A fixed axle carries the return pulley of a small belt-driven linear module and is drawn back to tension the belt. Measured from the axle's middle, two 698 ball bearings (8 mm bore, 6 mm wide) sit centred at 4.5 mm to each side and must slide on by hand, and two M4 tension screws cross the axis at right angles at 14 mm to each side and pull on it. It slides in a slot 8.2 mm high whose half-round ends reach 19.8 mm from the middle. The belt pulls with up to 810 N against the screws, in dry, dusty halls; 1,000 are needed a year.

Each bearing passes on 405 N, and each screw holds 405 N at 9.5 mm further out. The bending moment between the bearings is 405 × 9.5 = 3,850 N mm, which on an 8 mm round gives 77 MPa. Free-cutting steel takes that easily, so nothing needs hardening.

The axle is one plain turned diameter, 7.99 mm, so the bearings slide on without any force passing through their balls. It is 35.6 mm long, which leaves 3.8 mm beyond each screw's centre. The slot's ends are round, and a square-ended axle of this length would jam in them: at 17.8 mm from the middle the slot is only about 7 mm high. A 1.5 mm chamfer brings the end faces down to 5 mm. The two M4 threads run right through, so the screws have the full 8 mm to grip. The surface is blackened.

The part in CadQuery (millimetres):

```python
"""Idler axle."""

import cadquery as cq

SIDES = (-1, 1)
SEAT_PLAY = 0.01  # g6: the bearings' inner rings, which stand still, slide on, so that no fitting force passes the balls
PORT_Y = 14
AXLE_D, AXLE_L, AXLE_CHAMFER = 8, 35.6, 1.5

ports = (
    cq.Workplane("YZ")
    .pushPoints([(0, s * PORT_Y) for s in SIDES])
    .circle(4 / 2)
    .extrude(AXLE_D, both=True)
)

axle = (
    cq.Workplane("XY")
    .circle((AXLE_D - SEAT_PLAY) / 2)
    .extrude(AXLE_L / 2, both=True)
    .faces("<Z or >Z")
    .edges()
    .chamfer(AXLE_CHAMFER)
    .cut(ports)
)

result = axle
```
